Design the shaft that carries a servo's torque out to a swinging track arm, through the middle of a hollow axle that turns at its own speed. Distances run from the face of the servo's horn. An inner hub stands at 0 to 7.5 mm and an outer one at 82 to 89.5 mm, both bored 6.0 mm and each held by a 2 mm spring pin, at 5.2 and 84.3 mm. The horn's pilot fills the first 1.5 mm of the inner hub. Plain bushes with 6.2 mm bores guide the shaft at 25.5 to 32.5 and 73.5 to 80.5 mm. The servo stalls at 3.8 N m, and the arm's angle should follow it closely. Dust gets in; eight are needed a year.

With the bores given, strength and twist decide the material. At 3.8 N m the pinned section, less its 2 mm hole, sees about 130 MPa of shear. The pin presses on the hole's edge with up to 320 MPa, which rules out soft bar. I choose 42CrMo4. Between the pins, 79.1 mm apart, it twists by 1.7° at stall; aluminium would twist three times as much.

The shaft is ground to 5.96 mm, so it slides into the hubs by hand and runs free in the bushes. It is 85.9 mm long and ends 1.8 mm short of each hub's outer face, which keeps it off the horn's pilot. Both ends have 0.4 mm chamfers for assembly. The two cross holes are drilled parallel, and the surface is blackened against rust.

The model, in FreeCAD:

```python
"""Flipper shaft. Z runs outward from the robot's middle; the face of the servo's horn, from which the brief measures, lies at Z = 36.5."""

import FreeCAD as App
import Part
from FreeCAD import Vector

SERVO_FACE = 17
HORN_TOP = 19
PILOT_DEPTH = 1.7
FLIPPER_SERVO = SERVO_FACE + 0.5
TUBE_SPAN = (62, 116)
BUSH_FLANGE = 1
SHAFT_D = 6
SHAFT_PLAY = 0.04
CROSS_PIN = 2
END_FLOAT = 1.5  # flipper and hollow axle may move so far either way before they touch the shaft's hub, so the servo takes torque only
HUB_LENGTH = 7.5
HUB_PIN = 5.2
HUB_IN, HUB_OUT = FLIPPER_SERVO + HORN_TOP, TUBE_SPAN[1] + BUSH_FLANGE + END_FLOAT + HUB_LENGTH
SHAFT_SPAN = (HUB_IN + PILOT_DEPTH + 0.1, HUB_OUT - PILOT_DEPTH - 0.1)

SHAFT_PINS = (HUB_IN + HUB_PIN, HUB_OUT - HUB_PIN)

(z0, z1), r = SHAFT_SPAN, (SHAFT_D - SHAFT_PLAY) / 2
shaft = Part.makeCylinder(r, z1 - z0, Vector(0, 0, z0))
shaft = shaft.makeChamfer(0.4, [e for e in shaft.Edges if isinstance(e.Curve, Part.Circle)])
for z in SHAFT_PINS:
    shaft = shaft.cut(Part.makeCylinder(CROSS_PIN / 2, 2 * SHAFT_D, Vector(-SHAFT_D, 0, z), Vector(1, 0, 0)))

result = shaft
Part.show(result)
```
